On top of a drone's mast sits a round satellite receiver of 24 g that contains a compass. This part joins it to the mast, a 4 mm aluminium rod. The receiver is 51 mm across, has a flat underside 35 mm wide without screw holes, and must come off for replacement. A hard landing loads it with three times its weight, about 0.7 N, in any direction. We need 300 a year, for use outdoors at 0 to 40 °C.

The compass rules out steel this close, and with no screw holes the receiver has to be held by thin double-sided tape, which can be peeled off. The seat's job is therefore to turn a 4 mm rod end into a flat of useful size.

A disc 22 mm in diameter gives the tape 380 mm², thirty times the rod's end, and stays within the receiver's 35 mm flat. At 2 mm thick it is stiff enough for 0.7 N.

Below it an 8 mm boss takes the rod. The bore is 4.1 mm for adhesive and 4 mm deep, with nearly 2 mm of wall. The drill's point ends 1.8 mm below the top face, which so stays unbroken for the tape. The whole seat is 7 mm high. All of it is round, so it is turned from 6061-T6 and anodised against the weather.

CAD program (build123d, mm):

```python
"""Puck seat."""

import math
from build123d import *

DRILL_POINT = 118
PLAY = 0.1  # on the diameter, room for the adhesive
ROD_D = 4
ROD_BORE = ROD_D + PLAY
ROD_IN_SEAT = 4
PUCK_SEAT_D, PUCK_SEAT_T, PUCK_BOSS_D, PUCK_SEAT_H = 22, 2, 8, 7


def point_of(diameter):
    return diameter / 2 / math.tan(math.radians(DRILL_POINT / 2))


with BuildPart() as seat:
    with BuildSketch(Plane.XZ):
        Polygon((ROD_BORE / 2, 0), (PUCK_BOSS_D / 2, 0), (PUCK_BOSS_D / 2, PUCK_SEAT_H - PUCK_SEAT_T), (PUCK_SEAT_D / 2, PUCK_SEAT_H - PUCK_SEAT_T),
                (PUCK_SEAT_D / 2, PUCK_SEAT_H), (0, PUCK_SEAT_H), (0, ROD_IN_SEAT + point_of(ROD_BORE)), (ROD_BORE / 2, ROD_IN_SEAT), align=None)
    revolve(axis=Axis.Z)

result = seat.part
```
